- Where it sits: upright across the front of a mobile robot's steel floor plate, tying four lengthwise plates together.
- Datum: centre line and the floor's top face.
- Floor slots: 20.3 mm long and 4.3 mm wide, through 6 mm plate, centred 150 mm each side.
- Two ribs meet its rear face at 100 to 104 mm each side, 56 mm high. Two cheeks meet it at 178 to 182 mm, 48 mm high.
- Each cheek brings up to 1.1 kN upward; the ribs hold it down.
- Swinging arms pass 185 mm each side. A cover lies 60 mm above the floor.
- Two camera leads and a bumper lead must pass through, 21 mm left of centre and 28 mm up, with plugs up to 20 mm across.
- Dusty halls, 200 a year.

The cheeks push up outside the ribs, so the beam bends between them. I take a 4 mm S235 plate on edge, laser cut and welded to all its neighbours.

It is 364 mm long, which leaves 3 mm to each swinging arm. The height is 56 mm in the middle, as high as the ribs, and slopes to 48 mm at the ends to meet the cheeks. That stays 4 mm under the cover.

The leads get a 30 mm hole, large enough for a grommet and the plugs. It sits at mid-height, where bending stress is least. Even if the floor helped with nothing, the moment is 1,100 N × 78 mm = 86 Nm. The section at the hole has 1,770 mm³, so the stress is 49 MPa, about a fifth of yield.

Two tabs set the beam in the floor's slots for welding.

The model, in FreeCAD:

```python
"""Front beam, drawn flat: x to the robot's left, y the height above the ground, z forward from the rear face. The floor's top face is at y = 42."""

import FreeCAD as App
import Part
from FreeCAD import Vector

T = 4
FLOOR_Z, FLOOR_T = 36, 6                         # the floor plate's underside above the ground, and its thickness
BASE_Z = FLOOR_Z + FLOOR_T
TAB_W = 20                                       # tabs locate the webs for welding
REAR_RIB_X = 178
BEAM_Z = 98
CHEEK_Z = 90
BEAM_TABS = (-150, 150)
BEAM_WAY_X, BEAM_WAY_Z, BEAM_WAY_D = 21, 70, 30


def web(outline, tabs=(), holes=()):
    """An upright plate of the chassis, with its height as y. Holes are (at, height, diameter)."""
    points = [Vector(x, y, 0) for x, y in outline]
    plate = Part.Face(Part.makePolygon(points + points[:1])).extrude(Vector(0, 0, T))
    for at in tabs:
        plate = plate.fuse(Part.makeBox(TAB_W, T + 0.5, T, Vector(at - TAB_W / 2, BASE_Z + 1 - (T + 0.5), 0)))
    for at, height, d in holes:
        plate = plate.cut(Part.makeCylinder(d / 2, T + 2, Vector(at, height, -1)))
    return plate.removeSplitter()


end = REAR_RIB_X + T
outline = [(-end, BASE_Z), (end, BASE_Z), (end, CHEEK_Z), (end - 20, BEAM_Z), (20 - end, BEAM_Z), (-end, CHEEK_Z)]
beam = web(outline, BEAM_TABS, holes=[(BEAM_WAY_X, BEAM_WAY_Z, BEAM_WAY_D)])

result = beam
Part.show(result)
```
